- 200 a year, two per drone.
- The part closes the wing ahead of an aileron, joins the upper and lower skins there and carries the aileron's two middle hinges.
- Datum: inner end of the aileron's recess, measured along the hinge.
- Recess: 450 long. A plywood cheek, 3 thick, closes each end of it and is glued to the part's end there.
- Skins: bonded above and below. The space between them falls from about 12 at the inner end to 9 at the outer end.
- Hinge axis: 8 behind the part's rear face.
- Hinge lugs: aluminium, 3 thick, at 150 and 300. Each has a tab 4 high that reaches 2 forward from the rear face.
- Load: up to 50 N on one lug, fore and aft, if the servo stalls.
- Temperature −10 to 40 °C, light rain.

A long, thin, flat web that is glued on all its edges calls for birch plywood, cut by laser. It bonds well to the skins and to the lugs, and stays stiff in its own plane. But rain gets past the aileron's nose to the rear face, and bare plywood swells and splits there. So the sheet is of a grade with waterproof phenolic glue between its plies, and the rear face gets two coats of polyurethane varnish once the lugs and cheeks are glued in, before the web goes between the skins. The upper and lower edges stay bare for the skins' glue, which seals them.

The sheet is 2 mm thick, the length of the lugs' tabs, so these end flush with the front face. The outline is 450 mm long and tapers with the wing. It is cut to the space at the rear face, where the wing is thinner; the front edge then never fouls the skins.

Two slots, 3.2 × 4.2 mm, stand at 150 and 300 mm. They leave 0.1 mm of glue round each tab and set the lugs' places without a jig for their spacing. A tab's glued sides measure 14 mm round by 2 mm deep, so 50 N gives 1.8 MPa. The web has no lightening holes: at 9 to 12 mm high there is little to save, and the slots already take 4.2 mm of that.

CAD program (CadQuery, mm):

```python
"""Rear spar, drawn flat with its rear face down: x from its inner end, y up the wing from the hinge's height, z forward from the middle of the sheet."""

import math
import cadquery as cq

GLUE = 0.1  # bond line
SKIN_GLUE = 0.18  # bond line on the free side of formed sheet
PLY = 2  # birch, with phenolic glue between its plies; the rear face is varnished, the edges stay bare for glue
SWEEP = -2.8
ROOT_CHORD, TIP_CHORD, PANEL = 224, 128, 1050
THICK, CAMBER, EDGE = 0.13, 0.03, 0.7  # section; half thickness of the trailing edge
SKIN = 1.08  # formed from 1.2 sheet
AILERON_FROM = 565
AILERON_L = 450
HINGE_SHARE = 0.75
CHEEK = 3
REAR_SPAR_BACK, LUG_TAB = 8, 4  # the web stands this far ahead of the hinge wire; the lugs' tabs in it


def ordinate(share, side, depth):
    """Height of the upper (side 1) or lower (-1) surface of a NACA four-digit section at a share of its chord."""
    half = 5 * THICK * (0.2969 * math.sqrt(share) - 0.126 * share - 0.3516 * share ** 2 + 0.2843 * share ** 3 - 0.1036 * share ** 4)
    return depth * (4 * CAMBER * share * (1 - share) + side * half) + side * EDGE * share


def surface(lead, trail, depth, side, wall=0, last=1, count=16):
    """Points y, z of one surface, from the leading edge to the last share of the chord, wall inside it."""
    at = lambda share: cq.Vector(lead + (trail - lead) * share, ordinate(share, side, depth))
    points = [(lead + wall, 0)]
    for k in range(1, count + 1):
        share = last * (1 - math.cos(k * math.pi / 2 / count))
        way = (at(share * 1.001) - at(share * 0.999)).normalized()
        points.append((at(share).x + side * wall * way.y, at(share).y - side * wall * way.x))
    return points


def foil(x, lead, trail, depth, wall=0, last=1):
    """The closed section of a wing or tail at x."""
    upper, lower = (surface(lead, trail, depth, side, wall, last) for side in (1, -1))
    points = [cq.Vector(x, y, z) for y, z in upper[::-1] + lower[1:]]
    return cq.Wire.assembleEdges([
        cq.Edge.makeSpline(points, parameters=list(range(len(points)))),
        cq.Edge.makeLine(points[-1], points[0]),
    ])


def wing_edges(x):
    """Leading edge, trailing edge and chord of the wing at x."""
    lead, chord = x * math.tan(math.radians(SWEEP)), ROOT_CHORD + (TIP_CHORD - ROOT_CHORD) * x / PANEL
    return lead, lead + chord, chord


def wing_point(x, share):
    """A point midway between the upper and lower surfaces."""
    lead, _, chord = wing_edges(x)
    return cq.Vector(x, lead + share * chord, (ordinate(share, 1, chord) + ordinate(share, -1, chord)) / 2)


def wing_core():
    """The room between the skins, less the bond line."""
    return cq.Solid.makeLoft([foil(x, *wing_edges(x), SKIN + SKIN_GLUE, 0.86) for x in (-20, PANEL + 20)], True)


HINGE_WAY = (wing_point(PANEL, HINGE_SHARE) - wing_point(0, HINGE_SHARE)).normalized()
HINGE = cq.Location(cq.Plane(wing_point(AILERON_FROM, HINGE_SHARE), HINGE_WAY, HINGE_WAY.cross(cq.Vector(0, 1, 0))))  # x along the aileron's wire
AILERON_LUGS = (AILERON_L / 3, 2 * AILERON_L / 3)
REAR_SPAR = HINGE * cq.Location((0, -REAR_SPAR_BACK - PLY / 2, 0), (1, 0, 0), 90)


def between_skins(place):
    """The room between the skins where a frame's xy plane cuts it, in that frame."""
    return wing_core().moved(place.inverse).intersect(cq.Face.makePlane(2 * PANEL, 2 * PANEL)).Faces()[0]


web = (
    cq.Workplane(obj=between_skins(REAR_SPAR * cq.Location((0, 0, -PLY / 2))))
    .extrude(PLY)
    .translate((0, 0, -PLY / 2))
)
lug_slots = (
    cq.Workplane()
    .pushPoints([(x, 0) for x in AILERON_LUGS])
    .box(CHEEK + 2 * GLUE, LUG_TAB + 2 * GLUE, 2 * PLY)
)

result = (
    cq.Workplane()
    .box(AILERON_L, 40, PLY, centered=(False, True, True))
    .intersect(web)
    .cut(lug_slots)
)
```
